This is the load-carrying lower half of a small folding quadcopter's fuselage; 100,000 a year. Datum: x from the middle, y toward the tail from the rotors' centre, z up from the ground.

- Two side frames hinge on axes along y at x = ±8.2, z = 8. Their knuckles, 4 mm high, fill y = 33.7 to 44.3 and the same in front. A slot 2.6 mm wide in the knuckles, at y = ±40, lets each arm's leads through. Pins are 1.5 x 16 mm, with a head and a 1.7 mm knurl under it.
- The frames stop open and 90° down. A hand may push 7 N up at a guard, 82 mm from the axis.
- A straight spring leaf a side, 0.8 x 2.5 x 74.8 mm, centred at x = ±4.8, z = 8, is pushed inward by about 10 N at each end.
- The upper shell meets it at z = 15.8 and widens to 36 mm at the nose.
- A battery case 19.6 mm wide slides in from the tail, underside at z = 11.9. Two clips hold it; their barbs snap outward into the flanks at y = 51.8 to 54.4, z = 12.2 to 15.5.
- The flight board's underside is at z = 15.2.
- A video board 18 mm wide lies under it from y = -41.5 to -13.5, underside at z = 11.9, on tape 1 mm thick.
- A nose hood sits against y = -64. It has hexagonal sockets, 1.52 mm across flats, at x = ±16.2, z = 13.9.
- A camera tilts in the hood about y = -66.8, z = 10.3, from 20° up to 60° down. Its 3 mm journals, 31.2 mm over their ends, lie in slots that are open to the back, and this part closes them. The spout for its flat cable stops on this part at full up, at y = -56.9, z = 4.9.
- From y = -60 to 60, the frames' rails leave 27.6 mm of width below z = 14.5. At y = 31.3 to 46.7 and the same in front, the open frames' heels lie on the flanks from z = 8 up and leave only 26.86 mm at z = 8, widening evenly to 27.0 mm at z = 14.5.

The hinges decide this part. I mould it in ABS with 0.9 mm walls, parted at the rim, with one slide from the nose and one from the tail for the pin bores.

Each knuckle passes through a window, between two cheeks 2.1 mm thick that hold the pin. The window's edges stop the frame at both ends of its fold. A bulkhead and a floor thickened to 1.5 mm tie the left hinge to the right. The belly's corners are rounded to 5.2 mm about the axes, because the frames' inner faces sweep just outside that radius.

Two cross bridges at y = ±23.7 take the spring leaves' push, and lips over the leaves keep them down. Holes under the lips let the mould form them without a slide.

Six screw wells at x = ±11.85 hold the upper shell, and the bosses of the rear four also guide the battery. Two round pegs at the nose carry the hood. Slots in the belly let out the boards' heat.

CAD program (FreeCAD, mm):

```python
"""Lower shell."""

import math
import FreeCAD as App
import Part
from FreeCAD import Vector

SIDES = (1, -1)
WALL, UPPER_WALL = 0.9, 1.0
DRAFT = 0.6
SCREW_SHORT = 5
PILOT_D = 1.1
CLEAR_D = 1.6
BOSS_D = 3.0
ROTOR_Y = 40
HALF = 13.5
SEAM = 15.8
NOSE = -64
SHELL_END = 57
COWL_EDGE = ((5, -33), (10.3, -41.2), (20, -52))
LEDGE_HALF = 18.5
SHELL_SCREW_X, SHELL_SCREW_YS, SHELL_SCREW_SEAT = 11.85, (-53, 1.5, 49), 10.8
GRILLE_PITCH, GRILLE_W, GRILLE_L = 3.1, 2, 14
GRILLES = ((-53.5, 2, GRILLE_L), (-17.5, 3, GRILLE_L), (-3, 8, GRILLE_L), (27, 2, 6), (49, 2, GRILLE_L))  # first slot's y, number of slots and their length
HINGE_X = 8.2
HINGE_Z = 8
BELLY_R = 5.2
BELLY = HINGE_Z - BELLY_R
FLOOR = BELLY + WALL
DECK = 11.8
KNUCKLE_YS, KNUCKLE_R, KNUCKLE_PLAY, CHEEK_W = (33.7, 44.3), 2, 0.3, 2.1
WIRE_SLOT_W = 2.6
PRONGS = ((KNUCKLE_YS[0], ROTOR_Y - WIRE_SLOT_W / 2), (ROTOR_Y + WIRE_SLOT_W / 2, KNUCKLE_YS[1]))
WINDOW_YS = (KNUCKLE_YS[0] - KNUCKLE_PLAY, KNUCKLE_YS[1] + KNUCKLE_PLAY)
CHEEK_YS = (WINDOW_YS[0] - CHEEK_W, WINDOW_YS[1] + CHEEK_W)
BULKHEAD_TOP = 8.4
PIN_SEAT_D = 1.5
SPRING_T = 0.8
SPRING_W = 2.5
SPRING_REACH = 3
CAM_YS = (KNUCKLE_YS[0], PRONGS[0][1] - 1.3)
SPRING_X, SPRING_END = HINGE_X - SPRING_REACH - SPRING_T, CAM_YS[1]
BRIDGE_Y, BRIDGE_T, BRIDGE_DIP, LIP_REACH, SEAT_RIB_T = 23.7, 1.4, 9, 1.1, 1.1
SEAT_RIB_Y = BRIDGE_Y - (BRIDGE_T + SEAT_RIB_T) / 2 + 0.1
FRAME_TOP = 14.5
PCB_T = 0.8
HOOD_FRONT = -70
MOUTH_HALF = 13.4
PEG_X = 16.2
PEG_Z = 13.9
PEG_D = 1.6
PEG_LENGTH = 2.4
CAMERA_Y = -66.8
CAMERA_Z = 10.3
CAMERA_UP = 20
JOURNAL_D = 3
JOURNAL_END = 15.6
FLEX_W = 6.6  # the image sensor's tail, 21 poles at 0.3
SPOUT_W = FLEX_W + 2.6
SPOUT_T = 3.4
SPOUT_END = -11.2
BAY_HALF = 9.6
BAY_END = -59.3
BUTTON_Y = -31.3
BOARD_HALF = 11
BOARD_Z = 15.2
BOARD_LEDGE_Y = -14.8
BOARD_SCREWS = [*((side * (FLEX_W + BOSS_D + 0.8) / 2, -46) for side in SIDES), (0, -8)]
VIDEO_W = 18
VIDEO_Z = 11.9
VIDEO_TAPE = (4.4, 8, 1)
VIDEO_TAPE_Y = -28.5
CASE_HALF = 9.8
CLIP_TIP = 51.8
CLIP_CATCH = 54.4
CLIP_LOW = 12.2
CLIP_PLAY = 0.25
SLIDEWAY_Y, GUIDE_YS, GUIDE_X = 55.5, (7, 14), CASE_HALF + 0.2


def prism(corners, z0, z1, draft=DRAFT, radius=0):
    """Raises a convex counterclockwise plan from z0 to z1, narrowing on its way. Only square corners take a radius."""
    taper = abs(z1 - z0) * math.tan(math.radians(draft))
    corners = [Vector(x, y, 0) for x, y in corners]
    foot, top = Vector(0, 0, z0), Vector(0, 0, z1)
    normals = []  # of the sides, inward
    for a, b in zip(corners, corners[1:] + corners[:1]):
        way = (b - a).normalize()
        normals.append(Vector(-way.y, way.x, 0))
    centres, slants = [], []
    for i, corner in enumerate(corners):
        before, after = normals[i - 1], normals[i]
        bend = (before + after) * (1 / (1 + before.dot(after)))
        centre = corner + bend * radius
        if radius:
            pair = [(centre - n * radius + foot, centre - n * (radius - taper) + top) for n in (before, after)]
        else:
            pair = [(corner + foot, corner + bend * taper + top)] * 2
        centres.append(centre)
        slants.append(pair)
    faces = []  # in order around the plan
    for i, centre in enumerate(centres):
        (a, b), (c, d) = slants[i - 1][1], slants[i][0]
        faces.append(Part.Face(Part.makePolygon([a, c, d, b, a])))
        if radius:
            faces.append(Part.makeLine(c, d).revolve(centre, Vector(0, 0, 1), 90))
    caps = []
    for z in (z0, z1):
        rim = [edge.copy() for face in faces for edge in face.Edges if abs(edge.CenterOfMass.z - z) < 1e-5]
        caps.append(Part.Face(Part.Wire(rim)))
    return Part.makeSolid(Part.Shell(faces + caps))


def about(middle, width):
    return middle - width / 2, middle + width / 2


def mirrored(span, way):
    return tuple(way * value for value in span)


def rib(xs, ys, z0, z1, draft=DRAFT, radius=0):
    """A rib or pocket with its root or mouth at z0."""
    (x0, x1), (y0, y1) = sorted(xs), sorted(ys)
    return prism([(x0, y0), (x1, y0), (x1, y1), (x0, y1)], z0, z1, draft, radius)


def post(x, y, d, z0, z1, draft=DRAFT):
    """A boss or bore from z0 to z1, where it is d across."""
    root = d / 2 + abs(z1 - z0) * math.tan(math.radians(draft))
    return Part.makeCone(root, d / 2, abs(z1 - z0), Vector(x, y, z0), Vector(0, 0, math.copysign(1, z1 - z0)))


def pilot(x, y, z0, z1):
    """The hole for a tapping screw, with its mouth at z0."""
    taper = abs(z1 - z0) * math.tan(math.radians(DRAFT))
    return [
        post(x, y, PILOT_D - taper, z0, z1),
        post(x, y, PILOT_D, z0, z0 + math.copysign(0.25, z1 - z0), 45),
    ]


def along_y(corners, y0, y1):
    """Extrudes a section (x, z) from y0 to y1."""
    points = [Vector(x, y0, z) for x, z in corners]
    return Part.Face(Part.makePolygon(points + points[:1])).extrude(Vector(0, y1 - y0, 0))


def along_x(corners, x0, x1):
    """Extrudes a section (y, z) from x0 to x1."""
    points = [Vector(x0, y, z) for y, z in corners]
    return Part.Face(Part.makePolygon(points + points[:1])).extrude(Vector(x1 - x0, 0, 0))


def notch(middle, width, z0, z1, draft=DRAFT):
    """The section of a notch with its mouth at z0."""
    end = width / 2 - abs(z1 - z0) * math.tan(math.radians(draft))
    return [(middle - width / 2, z0), (middle + width / 2, z0), (middle + end, z1), (middle - end, z1)]


def belly_body(y0, y1, inset=0):
    top, radius = SEAM + (1 if inset else 0), BELLY_R - inset
    half, reach, slant = HALF - inset, HINGE_X + radius, radius * math.sqrt(0.5)

    def at(x, z):
        return Vector(x, y0, z)

    edges = [
        Part.LineSegment(at(-half, top), at(half, top)),
        Part.LineSegment(at(half, top), at(reach, HINGE_Z)),
        Part.Arc(at(reach, HINGE_Z), at(HINGE_X + slant, HINGE_Z - slant), at(HINGE_X, HINGE_Z - radius)),
        Part.LineSegment(at(HINGE_X, HINGE_Z - radius), at(-HINGE_X, HINGE_Z - radius)),
        Part.Arc(at(-HINGE_X, HINGE_Z - radius), at(-HINGE_X - slant, HINGE_Z - slant), at(-reach, HINGE_Z)),
        Part.LineSegment(at(-reach, HINGE_Z), at(-half, top)),
    ]
    return Part.Face(Part.Wire([edge.toShape() for edge in edges])).extrude(Vector(0, y1 - y0, 0))


def cowl_plan(z, margin):
    """The plan of the upper shell's wider nose, which flares out over the frames' rails."""
    edge = [Vector(x, y, z) for x, y in COWL_EDGE]
    centre = Part.Circle(*edge).Center
    start, middle, end = [point + (centre - point).normalize() * margin for point in edge]
    start_2, middle_2, end_2 = [Vector(-point.x, point.y, z) for point in (start, middle, end)]
    front, front_2 = Vector(end.x, HOOD_FRONT, z), Vector(-end.x, HOOD_FRONT, z)
    edges = [
        Part.LineSegment(start_2, start),
        Part.Arc(start, middle, end),
        Part.LineSegment(end, front),
        Part.LineSegment(front, front_2),
        Part.LineSegment(front_2, end_2),
        Part.Arc(end_2, middle_2, start_2),
    ]
    return Part.Face(Part.Wire([edge.toShape() for edge in edges]))


def grille(y, slots, length):
    return [rib(about(0, length), about(y + k * GRILLE_PITCH, GRILLE_W), BELLY - 1, FLOOR + 0.1, 2, 0.7) for k in range(slots)]


def belly_windows():
    """Windows for the knuckles and the leads, whose edges are stops of the fold, holes under the bridges' lips, and air grilles."""
    windows = []
    for row in GRILLES:
        windows += grille(*row)
    for side in SIDES:
        for end in SIDES:
            windows.append(along_x(notch(end * sum(WINDOW_YS) / 2, WINDOW_YS[1] - WINDOW_YS[0] + 0.1, BELLY - 1, HINGE_Z + KNUCKLE_R), side * (HINGE_X - KNUCKLE_R), side * (HALF + 0.5)))
            windows.append(rib(mirrored((SPRING_X - 0.06, SPRING_X + LIP_REACH + 0.3), side), about(end * BRIDGE_Y, BRIDGE_T + 0.3), BELLY - 1, HINGE_Z + SPRING_W / 2 + 0.1))
    return windows


def battery_guide(side, ys):
    """The plan of a rib beside the battery, with a lead-in toward the tail."""
    front, back = sorted(ys)
    corners = [(side * x, y) for x, y in ((HALF, front), (GUIDE_X, front), (GUIDE_X, front + 0.6), (GUIDE_X + 0.7, back), (HALF, back))]
    return corners[::-side]  # counterclockwise on both sides


CAMERA = App.Placement(Vector(0, CAMERA_Y, CAMERA_Z), App.Rotation(Vector(1, 0, 0), 90 - CAMERA_UP))

root = FLOOR - WALL / 2
video_rest = VIDEO_Z - VIDEO_TAPE[2]
ribs = []
for end in SIDES:
    for side in SIDES:  # hinge cheeks with a lintel, their buttresses behind the frame's heel, and a gusset behind the folded stop
        cheek = rib(mirrored((HINGE_X - 1.8, HALF), side), mirrored(CHEEK_YS, end), root, DECK)
        ribs.append(cheek.cut(rib(mirrored((5, HALF - 2), side), mirrored((WINDOW_YS[0] + 0.05, WINDOW_YS[1] - 0.05), end), DECK, HINGE_Z + KNUCKLE_R - 0.5, 0)))
        ribs.append(rib(mirrored((HALF - 1.95, HALF), side), mirrored((WINDOW_YS[0] - 0.5, WINDOW_YS[1] + 0.5), end), DECK, FRAME_TOP))
        for ys in ((CHEEK_YS[0] + 0.1, WINDOW_YS[0]), (WINDOW_YS[1], CHEEK_YS[1] - 0.1)):
            ribs.append(prism(battery_guide(side, mirrored(ys, end)), DECK, BOARD_Z))
        ribs.append(rib(mirrored((SPRING_X - 1, HINGE_X), side), mirrored((CHEEK_YS[0] + 0.1, WINDOW_YS[0] - 0.1), end), root, HINGE_Z - SPRING_W / 2 - 0.4))
        ribs.append(rib(mirrored((SPRING_X - 1.2, SPRING_X + 1.2), side), mirrored((SPRING_END + 0.25, PRONGS[0][1]), end), root, HINGE_Z + 0.5))  # the detent leaf's end stop
        ribs.append(rib(mirrored((BOARD_HALF + 0.25, HALF), side), about(end * SEAT_RIB_Y, SEAT_RIB_T + 0.1), root, SEAM))
    ribs.append(rib(about(0, 2 * HINGE_X), mirrored((WINDOW_YS[1] + 0.3, WINDOW_YS[1] + 1.4), end), root, BULKHEAD_TOP))  # a bulkhead and a thicker floor tie the left hinge to the right
    ribs.append(rib(about(0, 2 * HINGE_X - 0.2), mirrored((WINDOW_YS[0] - 0.6, WINDOW_YS[1] + 0.6), end), root, FLOOR + 0.6))
    # the detent leaves stand on a cross rib and bear on a bridge, whose lips hold them down
    ribs.append(rib(about(0, 2 * HALF), about(end * SEAT_RIB_Y, SEAT_RIB_T), root, HINGE_Z - SPRING_W / 2))
    bridge = rib(about(0, 2 * (SPRING_X + LIP_REACH)), about(end * BRIDGE_Y, BRIDGE_T + 0.08), root, video_rest)
    ribs.append(bridge.cut(along_y(notch(0, 2 * SPRING_X - 3.6, video_rest + 0.1, BRIDGE_DIP, 10), *about(end * BRIDGE_Y, 2 * BRIDGE_T))))
for side in SIDES:
    for y in SHELL_SCREW_YS:  # screw wells, whose bosses guide the battery
        ribs.append(rib((side * (SHELL_SCREW_X - 2.45), side * (HALF + 3)), about(y, 4.9), root, DECK, radius=2.3))
        ribs.append(post(side * SHELL_SCREW_X, y, BOSS_D + 0.6, DECK, SEAM))
    ribs.append(rib(mirrored((GUIDE_X + 0.9, HALF), side), (CHEEK_YS[1] - 0.5, SHELL_SCREW_YS[-1]), root, BOARD_Z - 0.2))
    for y in GUIDE_YS:  # cradles that centre the battery's nose before its contacts meet
        ribs.append(rib(mirrored((CASE_HALF - 2, HALF), side), about(y, 1.2), root, DECK))
        ribs.append(prism(battery_guide(side, about(y, 1.05)), DECK, SEAM))
    ribs.append(rib(about(side * 1.6, 1.05), (VIDEO_TAPE_Y - VIDEO_TAPE[1] / 2, -BRIDGE_Y), root, video_rest))
    ribs.append(rib(mirrored((VIDEO_W / 2 + 0.25, HALF), side), about(-SEAT_RIB_Y, SEAT_RIB_T - 0.06), root, VIDEO_Z + PCB_T))  # ribs that locate the video board
    ribs.append(rib(mirrored((VIDEO_W / 2 + 0.25, HALF), side), about(BOARD_LEDGE_Y, 1.1), root, VIDEO_Z + PCB_T))
    ribs.append(rib(mirrored((BOARD_HALF - 0.8, HALF), side), about(BOARD_LEDGE_Y, 0.9), VIDEO_Z + PCB_T, BOARD_Z, 0))
ribs.append(rib(about(0, 4), about(SLIDEWAY_Y, 1.1), root, DECK))
for x, y in BOARD_SCREWS:
    ribs.append(post(x, y, BOSS_D - 0.1, root, BOARD_Z))
inside = ribs[0].multiFuse(ribs[1:]).removeSplitter()
inside = inside.common(belly_body(NOSE, SHELL_END, WALL / 3))  # the ribs end within the wall

ledge = cowl_plan(SEAM - WALL, 0.5).extrude(Vector(0, 0, WALL))
ledge = ledge.common(Part.makeBox(2 * LEDGE_HALF, BUTTON_Y - 10 - NOSE, WALL + 2, Vector(-LEDGE_HALF, NOSE, SEAM - WALL - 1)))
ledge_section = [(-LEDGE_HALF - 0.1, SEAM), (LEDGE_HALF + 0.1, SEAM), (LEDGE_HALF, SEAM - WALL), (JOURNAL_END + 0.6, HINGE_Z), (-JOURNAL_END - 0.6, HINGE_Z), (-LEDGE_HALF, SEAM - WALL)]
ears = []
for side in SIDES:  # ears behind the hood's legs
    ear = along_x([(NOSE, SEAM), (NOSE + 1.2, SEAM), (NOSE + 1, HINGE_Z), (NOSE, HINGE_Z)], side * (HALF - 0.5), side * (LEDGE_HALF - 1))
    ears.append(ear.common(along_y(ledge_section, NOSE, BUTTON_Y)))

shell = belly_body(NOSE, SHELL_END).multiFuse([ledge, *ears]).removeSplitter()
shell = shell.cut(belly_body(NOSE - 1, SHELL_END + 1, WALL))
added = [inside]
removed = [rib(about(0, 2 * BAY_HALF), (NOSE - 1, BAY_END), BELLY - 1, HINGE_Z - 1, 0)]
heel = CAMERA.multVec(Vector(0, -SPOUT_T / 2, SPOUT_END))  # the camera's stop at full up
added.append(rib(about(0, SPOUT_W), about(heel.y, 1.2), root, heel.z - 0.03))
removed += belly_windows()
for side in SIDES:
    added.append(rib((side * (MOUTH_HALF + 0.2), side * JOURNAL_END), (CAMERA_Y + JOURNAL_D / 2 + 0.1, NOSE + 0.5), *about(CAMERA_Z, JOURNAL_D), 0))  # journal keeper
    removed.append(rib((side * (HALF - 2), side * (HALF + 1)), (CLIP_TIP + 0.1, CLIP_CATCH + CLIP_PLAY + 0.03), SEAM + 1, CLIP_LOW - 0.3))  # window for the barb
    # pegs for the hood
    added.append(Part.makeCylinder(PEG_D / 2, PEG_LENGTH - 0.3, Vector(side * PEG_X, NOSE, PEG_Z), Vector(0, -1, 0)))
    added.append(Part.makeCone(PEG_D / 2, PEG_D / 2 - 0.25, 0.3, Vector(side * PEG_X, NOSE - PEG_LENGTH + 0.3, PEG_Z), Vector(0, -1, 0)))
    for y in (SEAT_RIB_Y, -SEAT_RIB_Y):  # pilots for the upper shell
        added.append(along_y([(side * (HALF - 2.2), SEAM), (side * (HALF - UPPER_WALL - 0.05), SEAM), (side * (HALF - 1.3), SEAM + 1.2), (side * (HALF - 2.1), SEAM + 1.2)], *about(y, 0.8)))
    for y in SHELL_SCREW_YS:
        removed.append(rib((side * (SHELL_SCREW_X - 1.55), side * (HALF + 3)), about(y, 3.1), BELLY - 1, SHELL_SCREW_SEAT, radius=1.5))
        removed.append(post(side * SHELL_SCREW_X, y, CLEAR_D - 0.05, SEAM, SHELL_SCREW_SEAT))
    for end in SIDES:
        seat, way = Vector(side * HINGE_X, end * CHEEK_YS[1], HINGE_Z), Vector(0, -end, 0)
        removed.append(Part.makeCylinder(PIN_SEAT_D / 2, CHEEK_YS[1] - CHEEK_YS[0], seat, way))
        removed.append(Part.makeCone(PIN_SEAT_D / 2 + 0.25, PIN_SEAT_D / 2, 0.35, seat, way))
for x, y in BOARD_SCREWS:
    removed += pilot(x, y, BOARD_Z, BOARD_Z - SCREW_SHORT)

shell = shell.multiFuse(added).removeSplitter()
result = shell.cut(removed).removeSplitter()
Part.show(result)
```
